Straps over a dog's back close the shell of its artificial leg. At each strap's end, this part ties a steel loop to the shell's side.

Datum: the axis of the fixing pin, at the face of its boss.
- Boss: flat, 15 mm across. Pin: 5 mm, with a 9 mm screw head on top.
- The shell's edge, with its soft trim, is about 18 mm from the pin toward the strap. The trim's top is about 2.5 mm below the boss's face. The loop must hang beyond the edge.
- Loop: 3 mm wire, 28 mm clear inside, for 25 mm webbing. It must swing freely.
- Pull: 130 N, up to 14 degrees out of the boss's plane.
- Lies on the shell's outside; rain, mud and washing.
- 1,200 a year, six to a product.

The loop has to swing and the pull changes its angle, so a flexible tab suits better than a rigid bracket. I cut it from 1.5 mm coated webbing, which keeps its edge when cut and washes clean, and fold it round the wire. Both leaves go on the pin, so the fold can't open.

The fold lies 21 mm from the pin, just past the trimmed edge. The outer leaf runs straight. The inner one starts to step down 8 mm from the pin, clear of the boss, to pass under the wire. Its underside ends 2.9 mm below the boss's face. At 17 mm from the pin it is 2.8 mm below, and the trim's sloping top 2.6 mm, so it presses about 0.2 mm into the trim, which is soft enough to give way.

In plan the tab is 25 mm wide at the fold, widens to 33 mm at its shoulders and narrows to a round end of 7.5 mm radius that just covers the boss. Beside the 5.4 mm hole, two leaves leave about 34 mm², so 130 N gives 3.8 MPa. Only 4.8 mm of webbing lies behind the hole, so I would pull-test that first.

The model, in CadQuery:

```python
"""Strap tab. Coated webbing, folded round a loop; both leaves lie on the boss on the shell's side, at z = 0."""

import math
import cadquery as cq

WEBBING, WEBBING_T = 25, 1.5
TAB_LENGTH, TAB_SHOULDER, TAB_WIDTH, TAB_TIP_R = 21, 5, 33, 7.5
WIRE_D = 3
POST_HOLE = 5.4
SEAM_GAP = 0.1
JOGGLE_AT, JOGGLE_R, JOGGLE_TURN = 8, 8, 22  # where a tab's inner leaf leaves the outer one, to pass under the loop
TAB_T = 2 * WEBBING_T + SEAM_GAP
FOLD_R = (WIRE_D + WEBBING_T) / 2
JOGGLE_RUN = (2 * FOLD_R - WEBBING_T - SEAM_GAP - 2 * JOGGLE_R * (1 - math.cos(math.radians(JOGGLE_TURN)))) / math.sin(math.radians(JOGGLE_TURN))
JOGGLE_SPAN = 2 * JOGGLE_R * math.sin(math.radians(JOGGLE_TURN)) + JOGGLE_RUN * math.cos(math.radians(JOGGLE_TURN))
TAB_PATH = [(TAB_TIP_R + JOGGLE_AT, JOGGLE_R, -JOGGLE_TURN), (JOGGLE_RUN, JOGGLE_R, JOGGLE_TURN), (TAB_LENGTH - JOGGLE_AT - JOGGLE_SPAN, FOLD_R, 180)]


def band(bends, last, thickness, width=WEBBING):
    """A strip which starts along x, takes the bends toward +z, and ends straight."""
    path, heading = cq.Workplane("XZ"), 0
    for length, radius, turn in bends:
        chord = 2 * radius * math.sin(math.radians(abs(turn) / 2))
        toward = math.radians(heading + turn / 2)
        path = path.polarLine(length, heading).tangentArcPoint(
            (chord * math.cos(toward), chord * math.sin(toward)), relative=True
        )
        heading += turn
    path = path.polarLine(last, heading).wire()
    return cq.Workplane("YZ").rect(width, thickness).sweep(path)


def tab_leaf():
    """The outline of one leaf of a tab, from the post at the origin up to the fold."""
    reach, half = TAB_LENGTH - TAB_SHOULDER, TAB_WIDTH / 2
    touch = math.atan2(half, reach) + math.acos(TAB_TIP_R / math.hypot(half, reach))
    x, y = TAB_TIP_R * math.cos(touch), TAB_TIP_R * math.sin(touch)
    return (
        cq.Workplane("XY")
        .moveTo(x, y)
        .threePointArc((-TAB_TIP_R, 0), (x, -y))
        .lineTo(reach, -half)
        .lineTo(TAB_LENGTH, -WEBBING / 2)
        .lineTo(TAB_LENGTH, WEBBING / 2)
        .lineTo(reach, half)
        .close()
        .moveTo(0, 0)
        .circle(POST_HOLE / 2)
    )


strip = band(TAB_PATH, TAB_LENGTH + TAB_TIP_R, WEBBING_T, TAB_WIDTH + WEBBING_T)
fold = (
    cq.Workplane("XY")
    .box(2 * FOLD_R, WEBBING, 4 * TAB_T, centered=(False, True, True))
    .translate((TAB_LENGTH, 0, 0))
)
tab = (
    tab_leaf()
    .extrude(2 * TAB_T, both=True)
    .union(fold)
    .intersect(strip.translate((-TAB_TIP_R, 0, WEBBING_T / 2)))
)

result = tab
```
